We need the piece that joins a patient lift's removable mast to its welded base. Measure from the centre line of the front cross tube. The rear cross tube is 220 mm behind it; both are 40 mm wide with 2 mm walls and level tops. The mast's foot is an 8 mm flange, 104 mm wide, reaching from 16 to 208 mm. Its four M8 bolts are 35 and 186 mm back, 38 mm either side of the middle. They go in from above, because nobody can reach underneath once the base is covered. Two posts, 12 mm thick, stand on the front tube 10 mm ahead of its centre line. Design for 1,177 N downward, 175 mm ahead of the front tube. Floors may be wet. 500 a year.

The load tries to tip the mast over its flange's front edge: 1,177 × 0.191 = 225 N m. The rear bolts are 170 mm behind that edge and share 1.3 kN, about 0.66 kN each.

I use one laser-cut S355 plate, 8 mm thick, so that the M8 threads can be in the plate itself and need no nuts below. They are tapped after welding, when heat can no longer distort them.

The plate is 210 × 104 mm. It laps each cross tube by 15 mm, which gives a ledge to weld on, and stays clear of the posts. The bolts lie 14 to 15 mm inside the tubes' inner faces, so their pull reaches the tubes over a short distance. A window of 111 × 64 mm takes out about 0.44 kg and leaves 20 mm from each bolt's centre to the window's end. Powder coating with the base protects it from wet floors.

CAD program (CadQuery, mm):

```python
"""Mast seat. X runs to the rear from 50 mm behind the front cross tube's centre line; Z = 0 is the plate's underside, on the tubes."""

import cadquery as cq

SIDES = (-1, 1)
THICK = 8
SEAT_FRONT, SEAT_REAR, SEAT_W = -45, 165, 104
MAST_THREAD, MAST_BOLTS = 8, [(x, side * 38) for x in (-15, 136) for side in SIDES]


def panel(x0, x1, y0, y1, r):
    """A plate from z = 0 up, with its upright corners rounded to r."""
    return (
        cq.Workplane("XY")
        .moveTo((x0 + x1) / 2, (y0 + y1) / 2)
        .rect(x1 - x0, y1 - y0)
        .extrude(THICK)
        .edges("|Z")
        .fillet(r)
    )


outline = panel(SEAT_FRONT, SEAT_REAR, -SEAT_W / 2, SEAT_W / 2, 6)
holes = cq.Workplane("XY").pushPoints(MAST_BOLTS).circle(MAST_THREAD / 2).extrude(THICK)
window = panel(5, 116, -32, 32, 12)

result = outline.cut(window).cut(holes)
```
